Between each post of a welded frame and the aluminium side plate it carries there is a nominal gap of 20 mm. Packs of slotted shims, 5 mm thick in all, take up the frame's scatter; this part fills the rest.

- Two M8 bolts cross the gap, one 130 mm above the other, each tightened to about 16 kN.
- The shims are 35 mm wide and 30 mm high, centred on each bolt. They slide in from the side while the bolts are loose, and need a flat face behind them.
- The post is 60 mm wide.
- The part must not drop or turn while the shims are changed.
- Dry indoor use, out of sight. One at each of four posts, 80 a year.

20 mm less 5 mm of shims leaves 15 mm, so this is a 15 mm steel plate. Laser cutting S235 gives the outline straight from sheet, with no machining of the faces; the shims take up any variation in thickness. The two holes are drilled 9 mm, and blackening is enough indoors.

One piece spans both bolts. Two loose blocks could turn or fall when a bolt is slackened, but a plate on two bolts stays where it is.

It measures 50 x 170 mm. That backs each 35 x 30 mm shim fully, with 7.5 mm to spare at the sides and 5 mm at the ends, and stays inside the post's width. Against the aluminium, two bolts at 16 kN press on about 8,400 mm², or 4 MPa on average, so the plate's face isn't marked.

CAD program (build123d, mm):

```python
"""Spacer."""

from build123d import *

UP = (0, 0, 1)
CLEAR = {3: 3.4, 4: 4.5, 5: 5.5, 6: 6.6, 8: 9, 10: 11}  # ISO 273 clearance holes


def pm(*sizes, about=0):
    """Each size to either side of a centre."""
    return tuple(about + side * size for size in sizes for side in (-1, 1))


SPACER = 15
SIDE_BOLT_Z = (875, 1005)


def spots(way, xs=0, ys=0, zs=0):
    """Places on a grid, each with its z axis along way."""
    each = lambda v: v if isinstance(v, (tuple, list)) else (v,)
    across = (0, 1, 0) if way[0] else (1, 0, 0)
    return [Location(Plane((x, y, z), x_dir=across, z_dir=way)) for x in each(xs) for y in each(ys) for z in each(zs)]


def holes(places, d, depth, mode=Mode.SUBTRACT):
    with Locations(*places):
        Cylinder(d / 2, depth, align=(Align.CENTER, Align.CENTER, Align.MAX), mode=mode)


def block(xs, ys, zs, mode=Mode.ADD):
    with Locations((sum(xs) / 2, sum(ys) / 2, sum(zs) / 2)):
        Box(abs(xs[1] - xs[0]), abs(ys[1] - ys[0]), abs(zs[1] - zs[0]), mode=mode)


reach = (SIDE_BOLT_Z[1] - SIDE_BOLT_Z[0]) / 2
with BuildPart() as spacer:
    block(pm(25), pm(reach + 20), (-SPACER, 0))
    holes(spots(UP, 0, pm(reach)), CLEAR[8], SPACER)

result = spacer.part
```
